- One of two brackets that hold a 70 kg robot controller above the floor rails of its cabinet.
- Datum: y outward from the cabinet's centre plane, z up from the rail's top, x from the middle of the fixing points.
- Rail: flat top from y = 223 to 293, with M6 threads at x = ±135, y = 270.
- Controller: flat underside at z = 106, reaching out to y = 295, with M8 threads 16 mm deep at x = ±135, y = 203.
- Both rows of screws must be reachable with a hand tool.
- Load: half the controller, 343 N; allow three times that when the cabinet is set down hard.
- Dry, inside the cabinet.
- 600 a year, two per cabinet.

The two rows of threads are 67 mm apart sideways and 106 mm in height, which suits a Z. The upper flange points inward under the controller, and its M8 screws go in from below. The foot points outward on the rail, and its M6 screws go in from above before the controller arrives. A channel would put one row inside it.

I fold it from 3.04 mm S235, 350 mm long, with two bends of 3 mm inside radius. The web stands at y = 243, so the load hangs about 42 mm from it. Set down hard, the bending stress is 1,030 x 42 / (350 x 3.04² / 6) = 80 MPa, well under the steel's 235.

Laser cutting and two bends need no special tool. The holes are 9 and 6.6 mm, so there is play to line up four points on each side. Powder coating protects it.

The part in FreeCAD (millimetres):

```python
"""Controller support. A Z section that carries the controller.

Here z is measured from the floor: the rail's top is at z = 162, and the controller's underside at z = 268."""

import FreeCAD as App
import Part
from FreeCAD import Vector

CLEAR = {3: 3.4, 4: 4.5, 5: 5.5, 6: 6.6, 8: 9.0, 10: 11.0, 12: 14.0}
TUBE = 50
FRAME_Z = 112
DECK_Z = FRAME_Z + TUBE
CONTROLLER_Z = 268

thickness = 3.04
r = 3
length = 350
foot = 290
web = 243
inner = 185
screws = 270
bolts = 203
pitch = 270


def support_spots(y):
    return [(k * pitch / 2, y) for k in (-1, 1)]


def fillet_bends(shape, radius, corners):
    """Round the edges along x that pass through the corners (y, z)."""
    edges = [e for e in shape.Edges
             if any((e.CenterOfMass - Vector(0, y, z)).Length < 0.001 for y, z in corners)]
    return shape.makeFillet(radius, edges)


top = CONTROLLER_Z - thickness
web_front, foot_top = web + thickness, DECK_Z + thickness

outline = [(inner, top), (web, top), (web, DECK_Z), (foot, DECK_Z),
           (foot, foot_top), (web_front, foot_top), (web_front, CONTROLLER_Z), (inner, CONTROLLER_Z)]
points = [Vector(-length / 2, y, z) for y, z in outline]
part = Part.Face(Part.makePolygon(points + points[:1])).extrude(Vector(length, 0, 0))

# inside and outside of the two bends
part = fillet_bends(part, r, [(web, top), (web_front, foot_top)])
part = fillet_bends(part, r + thickness, [(web_front, CONTROLLER_Z), (web, DECK_Z)])

holes = []
for spots, d, z in ((support_spots(bolts), CLEAR[8], top), (support_spots(screws), CLEAR[6], DECK_Z)):
    for x, y in spots:
        holes.append(Part.makeCylinder(d / 2, thickness + 2, Vector(x, y, z - 1)))
part = part.cut(holes)

result = part
Part.show(result)
```
